For the middle finger of a hand orthosis: the link that turns the finger about its knuckle, where no pin can pass.

- Datum: the knuckle's axis; x along the finger, z out of its back, angles up from x.
- It rides on a fixed curved rail, radius 15.25 to 21.75 mm, 4.6 mm wide, through 53°. Two 3 mm sleeves with M2 screws cross it at radius 23.5, at 113° and 128°; the front one meets the rail's end stop. Two bars of the rail's base flank the link, 9.4 mm apart, and end at x 10.
- A steel leaf, 6 × 0.1 mm, comes over the knuckle at radius 28 and goes on along the finger at z 10.1, where five more lie on it. A nipple with a 3 mm stem drives it.
- A fixed hood slides in above, its flanges at radius 29.7 to 30.75 and 5.6 mm wide.
- Next joint: x 47, z 1. A 6 mm sleeve is pressed in; the next link's side plate runs from y 11.45 outward and bends 80°. Its web reaches in to y 7.6, with its underside 3 mm below the joint's axis, and meets this link's stop. Beside the leaves, on the +y side, its wall reaches 2.4 mm back past the joint.
- Finger: 16.6 mm across, laid in from −y.
- Push at the nipple: up to 75 N.

Rail, leaf and hood all curve about the same knuckle, so I keep their tracks and the finger's shell in one piece. Any joint between them would add play. It is sintered PA12, printed on its side so that the curved tracks come out smooth, and the sleeve holes are reamed.

Two cheeks, 8.6 mm wide overall, straddle the rail with 0.3 mm of room each side. One long shoe runs below the rail and two short ones above it, near the ends of the guide. That spacing keeps it from tilting and jamming.

The leaves run in a T-slot, 6.5 mm wide and 1 mm high. It comes down the front at 50° through 18 mm bends, with a groove under the arc for the nipple's stem.

The shell is 1.2 mm thick over the finger and 2.1 mm under it, and open toward −y. At the next joint an ear holds the sleeve, and its nose ends the bend at 80°. The shell's end leans back there, so that skin isn't nipped.

The nose needs its thickness of 6 mm. At 75 N the leaf, 9.1 mm above the joint's axis, turns the next link with about 680 N·mm, which puts 110 N on the nose 6.2 mm from the axis. That is 2 mm beyond the ear's boss, and the nose is 2 mm wide. If it were 3 mm thick, it would see 110 × 2 / 3 mm³ = 73 MPa, where PA12 breaks near 48. So I make it 6 mm thick, with the added 3 mm on the side away from the next link. Even reckoned from the rib, 4.2 mm back, it then sees 110 × 4.2 / 12 mm³ = 39 MPa.

The model, in FreeCAD:

```python
"""Middle arc guide."""

import FreeCAD as App
import Part
from FreeCAD import Vector
from math import cos, radians, sin, tan

SLEEVE = (3, 8.7)  # across, long; on the arc guides' cross screws
LENGTHS, RADII, ARC, FLEXION = (47, 21, 20), (8.3, 7.3, 6.6), 33, (80, 48)
SHELL, JOINT_GAP = 1.2, 0.4
BELT = 2.1  # the first shell is narrow under the finger, and so thicker there
WRAP = (-110, 138)  # a shell clips on from the side: from the palm, over the little-finger side and the back
PIP_RELIEF = ((52, 3.5), (28, 1.8))
STEP, STEP_FOOT = 2.4, 0.6  # beside the strip the shells' walls step past each other at the middle and end joints: how far, and from what share of their radius up
STRIP_LIFT = 1.8
SLOT_HALF, SLOT_PLAY, SLOT_MOUTH, LIP = 3.25, 0.5, 2.1, 1.3
LEAD_OUT = (8, 3)  # at a joint the slot's floor falls away, so that the pulled leaf is not kinked: radius, reach
LAND = 4.9  # half the width of a shell's back
TRACK_GROOVE = 1.2
TRACK_WEB = 2.1
STUD_STEM = 3
ARC_REAR = 140
ARC_FRONT = 59
ARC_DOWN, RAMP, RAMP_R = 14, 50, 18
CHEEK_IN, CHEEK_OUT, SHELL_X, SHELL_SWEEP = 2.6, 4.3, 13.5, 7
CROSS_ANGLES, CROSS_INSET = (128, 113), 9.5  # the two cross screws
HOOD = (1.7, 2.75, 5)
HOOD_FLANGE = 2.8
HOOD_PLAY = 0.25
RAIL_DEPTH = 6.5
RAIL_PLAY = 0.25
RAIL_LUG = (1, 1.6)  # the knuckle's end stop, which meets the front sleeve: half its width, height
SHOE, INNER_SHOE, OUTER_SHOES = 1.6, (128, 99), ((142, 134), (105, 99))  # greased, and far apart so that they do not jam
PIVOT = 6
PIVOT_FLANGE = 8
EAR = 2.9
EAR_R = 5.2
PIVOT_RIM = 0.5
WEB_HALF, NOSE = 3, (7.5, 6)  # the web that carries a side link; reach and thickness of the ear's nose, which meets it at full flexion

X = Vector(1, 0, 0)
Y = Vector(0, 1, 0)
XZ = App.Placement(Vector(0, 0, 0), App.Rotation(X, 90))
YZ = App.Placement(Vector(0, 0, 0), App.Rotation(Vector(1, 1, 1), 120))


def peg(point, way, d, length):
    """A cylinder from a point along a direction."""
    return Part.makeCylinder(d / 2, length, Vector(*point), way)


def polar(r, angle, centre=(0, 0)):
    return centre[0] + r * cos(radians(angle)), centre[1] + r * sin(radians(angle))


def polyline(*points):
    return Part.makePolygon([Vector(*p) for p in points]).Edges


def arc(*points):
    return Part.Arc(*[Vector(*p) for p in points]).toShape()


def profile(plane, edges):
    """The face within edges drawn in XY, placed on a plane."""
    face = Part.Face(Part.Wire(Part.sortEdges(edges)[0]))
    face.Placement = plane
    return face


def outline(plane, points):
    return profile(plane, polyline(*points, points[0]))


def sector(plane, r0, r1, a0, a1, centre=(0, 0)):
    edges = []
    for r in (r0, r1):
        edges.append(arc(*(polar(r, a, centre) for a in (a0, (a0 + a1) / 2, a1))))
    for a in (a0, a1):
        edges += polyline(polar(r0, a, centre), polar(r1, a, centre))
    return profile(plane, edges)


def walk(point, heading, steps):
    """Points and headings along steps of (length, 0) and (radius, turn); a positive turn is clockwise."""
    spots = [(point, heading)]
    for size, turn in steps:
        chord = 2 * size * sin(radians(abs(turn) / 2)) if turn else size
        point, heading = polar(chord, heading - turn / 2, point), heading - turn
        spots.append((point, heading))
    return spots


def ribbon(plane, point, heading, steps, low, high):
    """The face between two offsets from such a path."""
    spots = walk(point, heading, steps)
    edges = []
    for lift in (low, high):
        for (p, h), (q, k), (size, turn) in zip(spots, spots[1:], steps):
            ends = polar(lift, h + 90, p), polar(lift, k + 90, q)
            if turn:
                m, g = walk(p, h, [(size, turn / 2)])[1]
                edges.append(arc(ends[0], polar(lift, g + 90, m), ends[1]))
            else:
                edges += polyline(*ends)
    for p, h in (spots[0], spots[-1]):
        edges += polyline(polar(low, h + 90, p), polar(high, h + 90, p))
    return profile(plane, edges)


def across(face, half):
    normal = face.normalAt(0, 0)
    return face.translated(normal * -half).extrude(normal * (2 * half))


track_r = ARC - HOOD[2]
cross_spots = [polar(ARC - CROSS_INSET, angle) for angle in CROSS_ANGLES]
outer = ARC - CROSS_INSET - SLEEVE[0] / 2 - RAIL_PLAY
inner = outer - RAIL_DEPTH

# The lower edge of an arc guide's tail, from its inner shoe back to its tip.
cheek_tail = [polar(inner + 0.7, INNER_SHOE[0]), polar(outer + RAIL_PLAY, OUTER_SHOES[0][0] + 0.5), polar(track_r - TRACK_WEB, ARC_REAR)]


def shell(r, wrap, length, land=LAND):
    """Across the finger: an open ring with a raised land for the strip."""
    top = r + STRIP_LIFT + SLOT_PLAY + LIP
    foot = polar(r + SHELL - 0.15, 45)
    left = (-foot[0], foot[1])
    edges = polyline(foot, (land, top), (-land, top), left) + [arc(left, (0, r + SHELL / 2), foot)]
    back = profile(YZ, edges).extrude(X * length)
    corners = [e for e in back.Edges if e.CenterOfMass.z > top - 0.01 and abs(e.CenterOfMass.y) > land - 0.01]
    back = back.makeFillet(1.4, corners)
    ring = sector(YZ, r, r + SHELL, *wrap).extrude(X * length)
    return ring.fuse(back).removeSplitter()


def t_slot(point, heading, steps, roof=SLOT_PLAY, floor=SLOT_PLAY):
    return [
        across(ribbon(XZ, point, heading, steps, -floor, roof), SLOT_HALF),
        across(ribbon(XZ, point, heading, steps, 0, 7), SLOT_MOUTH),
    ]


def stem_groove(point, heading, steps):
    return across(ribbon(XZ, point, heading, steps, -TRACK_GROOVE, 0), STUD_STEM / 2 + 0.4)


def lead_out(x, r):
    """The slot's floor at a shell's front end."""
    radius, reach = LEAD_OUT
    return across(sector(XZ, radius, radius + 1.8 * SLOT_PLAY, 90, 68, (x - reach, r + STRIP_LIFT - SLOT_PLAY - radius)), SLOT_HALF)


PIVOT_SEAT = EAR - PIVOT_RIM


def ear(x, z, r, face, flexion):
    """At a shell's front end: the boss that a pivot sleeve is pressed into from inside, its rib, and the nose that ends the flexion; and their bores."""
    boss = peg((x, face - EAR - 0.4, z), Y, 2 * EAR_R, EAR + 0.4)
    points = [(x - back, y) for back, y in ((1, r - 2), (1, face), (5, face), (12, r + 0.3), (12, r - 2))]
    rib = across(outline(App.Placement(Vector(0, 0, z + 0.6), App.Rotation()), points), EAR_R - 1.4)
    nose = Part.makeBox(NOSE[0] + 1, PIVOT_SEAT - 0.4, NOSE[1], Vector(-1, face - PIVOT_SEAT + 0.4, -WEB_HALF - 0.1 - NOSE[1]))
    nose = nose.transformed(App.Placement(Vector(x, 0, z), App.Rotation(Y, flexion)).toMatrix())
    bores = [
        peg((x + EAR_R, 0, 0), X * -1, 2 * r - 0.02, EAR_R + 12),
        peg((x, face - PIVOT_SEAT, z), Y * -1, PIVOT_FLANGE + 0.4, face - PIVOT_SEAT),
        peg((x, face, z), Y * -1, PIVOT, PIVOT_SEAT),
    ]
    return [boss, rib, nose], bores


def step_notch(x, r, rise):
    """In a shell's front end, for the next shell's tab; r is that shell's."""
    z = STEP_FOOT * r + rise - JOINT_GAP
    return Part.makeBox(STEP + JOINT_GAP, r + 0.5 - LAND, 20 - z, Vector(x - STEP - JOINT_GAP, LAND, z))


def relief(x, z, shape):
    """A shell's end at a joint, from the back down to the palm."""
    lean, back = shape
    return [(x - JOINT_GAP, 20), (x - JOINT_GAP, z + 4), (x - JOINT_GAP - back, z), (x - JOINT_GAP - back - 11 * tan(radians(lean)), z - 11)]


def guide_path():
    """The slot's way from the arc's rear tip, over it and down its front to the first shell's end."""
    start, heading = polar(track_r, ARC_REAR), ARC_REAR - 90
    steps = [(track_r, heading + ARC_DOWN), (0.5, 0), (RAMP_R, RAMP - ARC_DOWN)]
    drop = walk(start, heading, steps)[-1][0][1] - RAMP_R * (1 - cos(radians(RAMP))) - RADII[0] - STRIP_LIFT
    steps += [(drop / sin(radians(RAMP)), 0), (RAMP_R, -RAMP)]
    return start, heading, steps + [(LENGTHS[0] - walk(start, heading, steps)[-1][0][0], 0)]


r, length, rise = RADII[0], LENGTHS[0], RADII[0] - RADII[1]
start, heading, steps = guide_path()
spots = walk(start, heading, steps)
top = r + STRIP_LIFT + SLOT_PLAY + LIP
shoe, shell_x = inner - RAIL_PLAY - SHOE, SHELL_X
corner = polar(ARC, ARC_FRONT)
foot = (corner[0] + (corner[1] - top) / tan(radians(RAMP)), top)

part = shell(r, WRAP, length, LAND + 0.8)
part = part.fuse(sector(YZ, r + SHELL / 2, r + BELT, WRAP[0], 10).extrude(X * length)).removeSplitter()
part = part.common(across(outline(XZ, [(shell_x, 20), *relief(length, rise, PIP_RELIEF[0]), (shell_x + SHELL_SWEEP / 2, rise - 11), (shell_x + SHELL_SWEEP, 2), (shell_x + SHELL_SWEEP - 2, r - 2), (shell_x, r + 0.5)]), 15))
bosses, bores = ear(length, rise, r, r + EAR, FLEXION[0])
part = part.fuse(bosses).removeSplitter().cut(bores)

edges = [arc(polar(ARC, ARC_REAR), polar(ARC, 100), corner)]
edges += polyline(corner, foot, (foot[0], r + 0.5), (shell_x + 1, r + 0.5), (shell_x + 1, top))
edges.append(arc((shell_x + 1, top), (shell_x - 1, top + 5), (shell_x - 6.5, top + 6.6)))
edges += polyline((shell_x - 6.5, top + 6.6), polar(shoe, INNER_SHOE[1] - 4))
edges.append(arc(*(polar(shoe, a) for a in (INNER_SHOE[1] - 4, sum(INNER_SHOE) / 2, INNER_SHOE[0]))))
edges += polyline(polar(shoe, INNER_SHOE[0]), *cheek_tail, polar(ARC, ARC_REAR))
cheek = across(profile(XZ, edges), CHEEK_OUT)
front = Vector(corner[0], 0, corner[1])
cheek = cheek.makeFillet(2.5, [e for e in cheek.Edges if e.CenterOfMass.distanceToPoint(front) < 0.01])
part = part.fuse(cheek).removeSplitter()
part = part.fuse(across(ribbon(XZ, *spots[4], steps[4:5], -1, SLOT_PLAY + LIP), CHEEK_OUT)).removeSplitter()

gap = peg((0, -CHEEK_IN, 0), Y, 2 * (track_r - TRACK_WEB), 2 * CHEEK_IN)
gap = gap.common(across(outline(XZ, [(-40, 0), (shell_x + 6, 0), (shell_x + 6, top + 4), (shell_x - 8, 40), (-40, 40)]), CHEEK_IN))
part = part.cut(gap)

part = part.fuse(across(ribbon(XZ, *spots[2], steps[2:4], -SLOT_PLAY - LIP, 0), CHEEK_IN + 0.2)).removeSplitter()
part = part.fuse(across(sector(XZ, shoe, shoe + SHOE, *INNER_SHOE), CHEEK_IN)).removeSplitter()
for angles in OUTER_SHOES:
    part = part.fuse(across(sector(XZ, outer + RAIL_PLAY, outer + (3.6 if angles[0] > CROSS_ANGLES[0] else 7), *angles), CHEEK_IN)).removeSplitter()
part = part.cut(across(sector(XZ, outer, outer + RAIL_LUG[1] + RAIL_PLAY, OUTER_SHOES[1][1] - 1, ARC_REAR + 10), RAIL_LUG[0] + RAIL_PLAY))
part = part.cut(step_notch(length, RADII[1], rise))
for slot in t_slot(start, heading, steps):
    part = part.cut(slot)
part = part.cut(lead_out(length, r))
part = part.cut(stem_groove(start, heading, steps[:1]))
part = part.cut(across(sector(XZ, track_r + HOOD[0] - HOOD_PLAY, track_r + HOOD[1] + HOOD_PLAY, ARC_FRONT - 12, ARC_REAR + 1), HOOD_FLANGE + HOOD_PLAY))
for x, z in cross_spots:
    part = part.cut(peg((x, -CHEEK_OUT, z), Y, SLEEVE[0], 2 * CHEEK_OUT))

result = part.removeSplitter()
Part.show(result)
```
